A drive wheel sits on a keyed axle and must not wander off it when the carrier turns on the spot. One retaining piece on the axle's end holds it. A fitter takes it off to change the tyre.

Measured from the wheel hub's outer face, on the axle's line:
- Hub: 50 across, bore 25. A keyway 8 wide is open at this face and reaches 15.8 from the axis.
- Axle: its end lies 0.5 inside the face and has an M8 thread, 15 deep.
- A cover hangs 47 outside the face.
- Sideways push from the wheel: up to 1.2 kN.
- The piece must press on the hub, never on the axle, and keep the key in.
- Floor dust and damp. 600 a year.

A plain disc with one central screw answers all of this. It is turned from C45 bar, parted off, drilled and countersunk, then blackened.

Its diameter of 44 covers the keyway, which ends at a radius of 15.8, and still leaves a ring of hub to press on all round. It stays inside the hub's 50. Because the axle ends 0.5 short, tightening the screw always draws the wheel home.

The disc is 8 thick. The countersink for the M8 head goes 4.5 deep, and 3.5 remains under it. Where the disc spans the hub's bore, the 1.2 kN shears π x 25 x 8 = 628 mm², only 2 MPa, so the screw's tightening is the greater load.

The flush head leaves the whole face smooth and the ring well inside the cover. The outer edge has a 1 mm chamfer.

The part in CadQuery (millimetres):

```python
"""Wheel ring."""

import cadquery as cq

RING_D = 44
RING_T = 8
CLEAR = {3: 3.4, 4: 4.5, 5: 5.5, 6: 6.6, 8: 9, 10: 11}


def countersinks(body, points, m):
    """Clearance holes for the heads of ISO 10642."""
    return (
        body.faces(">Z")
        .workplane(origin=(0, 0, 0))
        .pushPoints(points)
        .cskHole(CLEAR[m], 2 * 1.12 * m, 90)
    )


ring = (
    cq.Workplane("XY")
    .circle(RING_D / 2)
    .extrude(RING_T)
    .faces("<Z")
    .edges()
    .chamfer(0.5)
    .faces(">Z")
    .edges()
    .chamfer(1)
)
ring = countersinks(ring, [(0, 0)], 8)

result = ring
```
